Please design the wall that closes the front and the rear of a pupil-built box. It goes on last, pushed straight on by hand, and has to stop the side walls from creeping outward. No glue, no tools.

All sizes are in mm from the middle of its foot line. The side walls are 3 thick, with inner faces 47 to either side. Each offers two fingers, 3 long and 16.9 high (17.3 over their nibs), centred 30.5 and 68 up. The floor is 3 thick with its top 15 up; its two tabs, 17.9 wide (18.3 over nibs) and 3 long, come 21 to either side. Fingers and tabs have their tip corners chamfered by 0.8. The lid rests on this wall 93 up. At the front, a soft water tube 4.5 across lies on the table and passes under the wall, about 16 off the middle.

One drawing should do for both ends, so 4,000 a year.

Because this wall goes on last, it can lock the corners. I cut it by laser from 3 mm MDF, where a change of a few tenths in a joint costs nothing.

It is 100 mm wide, to cover both side walls, and 93 mm high, to meet the lid. Four notches in its upright edges take the fingers. Each is 17 mm high but closes to 16.5 mm over the last 0.8 mm at its mouth, so its lips hook over the finger and hold the side wall in. A plain notch would leave only the grip of the nibs against that creep.

The two floor slots are 18 mm long, 3.25 mm high in the middle and 2.8 mm at the ends, which lets a tab start and then pinches it. Below them an arch 6 mm high clears the tube by 1.5 mm and leaves two feet. Nearly 6 mm of board remains between arch and slots.

The part in CadQuery (millimetres):

```python
"""End wall. Front and rear wall, notched for the side walls' fingers."""

import cadquery as cq

SHEET = 3  # set to each batch of MDF as measured; slots and tabs follow
SIDE = 100
HEIGHT = 93
INSIDE = SIDE - 2 * SHEET
TAB_PLAY = 0.1  # beside its nibs a tab or finger is this much narrower than its slot or notch, so that a hand can press it in
LEAD_IN = 0.8  # chamfer that starts a tab in its slot
SLOT_PLAY = 0.25  # where the tab's tip enters, a slot is this much higher than the sheet is thick
PINCH = 0.2  # at its ends it closes to this much under the sheet, and the tab's chamfers wedge in there
FINGER = 17
LIP = 0.2  # at a notch's mouth, on each side; it keeps the side wall from creeping outward
FINGER_HEIGHTS = (30.5, 68)
ARCH_WIDTH, ARCH_HEIGHT, ARCH_RADIUS = 60, 6, 6
FLOOR_TOP = 15
FLOOR_TAB, FLOOR_TAB_PITCH = 18, 42


def press_slot(length):
    """A slot that takes the tip of its tab with play, and tapers at both ends to pinch the tab's corners."""
    tip, high, low = length / 2 - LEAD_IN, (SHEET + SLOT_PLAY) / 2, (SHEET - PINCH) / 2
    right = [(tip, -high), (length / 2, -low), (length / 2, low), (tip, high)]
    left = [(-x, y) for x, y in reversed(right)]
    return cq.Workplane("XY").polyline(right + left).close().extrude(SHEET)


def notch():
    """The notch for a corner finger, open toward +y; its lips close over the finger's outer corners."""
    half, lip = FINGER / 2, (FINGER - TAB_PLAY) / 2 - LIP
    right = [(half, 0), (half, SHEET - LEAD_IN), (lip, SHEET)]
    left = [(-x, y) for x, y in reversed(right)]
    return cq.Workplane("XY").polyline(right + left).close().extrude(SHEET)


def wall_blank(width):
    """What all four walls start from: a panel with an arch between its feet."""
    foot, crown = ARCH_WIDTH / 2, ARCH_WIDTH / 2 - ARCH_HEIGHT
    right = [(crown, ARCH_HEIGHT), (foot, 0), (width / 2, 0), (width / 2, HEIGHT)]
    left = [(-x, y) for x, y in reversed(right)]
    return (
        cq.Workplane("XY")
        .polyline(right + left)
        .close()
        .extrude(SHEET)
        .edges("|Z")
        .filter(lambda e: abs(e.Center().x) < width / 2 - 1)
        .fillet(ARCH_RADIUS)
    )


wall = wall_blank(SIDE)
for way in (1, -1):
    for z in FINGER_HEIGHTS:
        wall = wall.cut(notch().rotate((0, 0, 0), (0, 0, 1), -90 * way).translate((way * INSIDE / 2, z, 0)))
    wall = wall.cut(press_slot(FLOOR_TAB).translate((way * FLOOR_TAB_PITCH / 2, FLOOR_TOP - SHEET / 2, 0)))

result = wall
```
